In the forearm drive of a robot, this piece takes 23 N m continuously and 43 N m at peak from a servo motor to the first gear wheel, in oil, at up to 1,640 rpm. Measured outward from the motor's mounting face, the motor's hollow shaft ends at 30 mm and has a 20 mm bore down to the face, with a 5 mm cross hole at 23 mm; the wheel (module 1.5, 120 teeth, profile shift -0.3) lies between 80 and 102 mm at a centre distance of 102 mm; and a cylindrical roller bearing NU 202 with a 15 mm bore has its place in the gear cover from 106 to 117 mm. Its outer ring and rollers wait there; its inner ring comes off and goes onto this piece first. The yearly need is 400.

The centre distance leaves 16 teeth. I shift them by +0.3, which balances the wheel's shift and thickens their roots. The teeth are 26 mm wide, so they overlap the wheel by 2 mm at each end.

They sit far from the motor. Unsupported, the 3.8 kN peak tooth force would bend the 20 mm shank by about 0.18 mm over the 61 mm beyond the motor's shaft, too much for module 1.5. A 15 mm journal at the far end therefore runs in the cover's bearing. It is 0.02 mm over the bore of the inner ring, which is pressed on before the motor goes in.

The shank is 0.03 mm over the motor's bore and is pressed in, with a 5 mm pin through both. It ends 1 mm outside the motor's face, and so 1 mm short of the floor of the bore. If it were drawn to reach the floor, a shank slightly too long would stop before the pin holes meet, and the air ahead of it would have no room. At the pin hole, peak torque causes about 35 MPa of shear over the section that is left, and about 110 MPa at the hole's edge, which this steel bears easily. The piece is 16MnCr5: turned, hobbed, case-hardened, and ground where it fits.

CAD program (CadQuery, mm):

```python
"""Roll motor pinion."""

import math
import cadquery as cq

TIGHT = 0.03  # on the shaft in a press fit
SMALL_JOURNAL = 0.02  # over the bore of a bearing
NOSE, SOCKET = 30, 20  # of the motor's shaft
SOCKET_DEPTH = 30
CROSS_PIN_D = 5
CROSS_PIN_IN = 7
PRESSURE_ANGLE = 20
BACKLASH = 0.06
MODULE, TEETH, SHIFT = 1.5, 16, 0.3
Z0, Z1 = -104, -78  # of the teeth
TIP_R = MODULE * (TEETH / 2 + 1 + SHIFT)
BEARING_BORE, BEARING_WIDTH = 15, 11
INPUT_JOURNAL = BEARING_BORE + SMALL_JOURNAL
INPUT_SHOULDER = Z0 - 2


def polar(radius, angle):
    return radius * math.cos(math.radians(angle)), radius * math.sin(math.radians(angle))


def shaft_profile(start, steps, c=0.5):
    """A solid shaft of (diameter, z of its end) in turn."""
    profile, z = [(0, start)], start
    for (before, _), (d, end), (after, _) in zip([(0, 0)] + steps, steps, steps[1:] + [(0, 0)]):
        r = d / 2
        profile += [(r - c, z), (r, z + c)] if before < d else [(r, z)]
        profile += [(r, end - c), (r - c, end)] if after < d else [(r, end)]
        z = end
    return profile + [(0, z)]


def tooth_gap():
    """An involute gap on +x, as long as the teeth."""
    alpha, pitch_r = math.radians(PRESSURE_ANGLE), MODULE * TEETH / 2
    base, root = pitch_r * math.cos(alpha), TIP_R - 2.25 * MODULE

    def involute(a):
        return math.tan(a) - a

    tooth = (MODULE * (math.pi / 2 + 2 * SHIFT * math.tan(alpha)) - BACKLASH) / (2 * pitch_r) + involute(alpha)

    def gap(r):
        return 180 / TEETH - math.degrees(tooth - involute(math.acos(min(base / r, 1))))

    radii = [base + (TIP_R + 0.2 - base) * (k / 4) ** 1.5 for k in range(5)]
    left, right = ([polar(r, way * gap(r)) for r in radii] for way in (1, -1))
    return (
        cq.Workplane("XY", origin=(0, 0, Z0))
        .moveTo(*left[0])
        .threePointArc(left[1], left[2])
        .threePointArc(left[3], left[4])
        .lineTo(TIP_R + 1, 0)
        .lineTo(*right[4])
        .threePointArc(right[3], right[2])
        .threePointArc(right[1], right[0])
        .lineTo(*polar(root, -gap(root)))
        .lineTo(*polar(root, gap(root)))
        .close()
        .extrude(Z1 - Z0)
    )


# The shank is pressed and pinned into the motor's shaft, and ends 1 short of the bore's floor;
# z runs from the motor's face into the motor.
steps = [
    (INPUT_JOURNAL, INPUT_SHOULDER),
    (18.5, Z0),
    (2 * TIP_R, Z1),
    (SOCKET + TIGHT, SOCKET_DEPTH - NOSE - 1),
]
piece = (
    cq.Workplane("XZ")
    .polyline(shaft_profile(INPUT_SHOULDER - BEARING_WIDTH, steps))
    .close()
    .revolve(360, (0, 0, 0), (0, 1, 0))
)

pin = (
    cq.Workplane("YZ", origin=(0, 0, CROSS_PIN_IN - NOSE))
    .circle(CROSS_PIN_D / 2)
    .extrude(SOCKET, both=True)
)
piece = piece.cut(pin)

# a tooth lies on +x
gap = tooth_gap()
for k in range(TEETH):
    piece = piece.cut(gap.rotate((0, 0, 0), (0, 0, 1), (k + 0.5) * 360 / TEETH))

result = piece
```
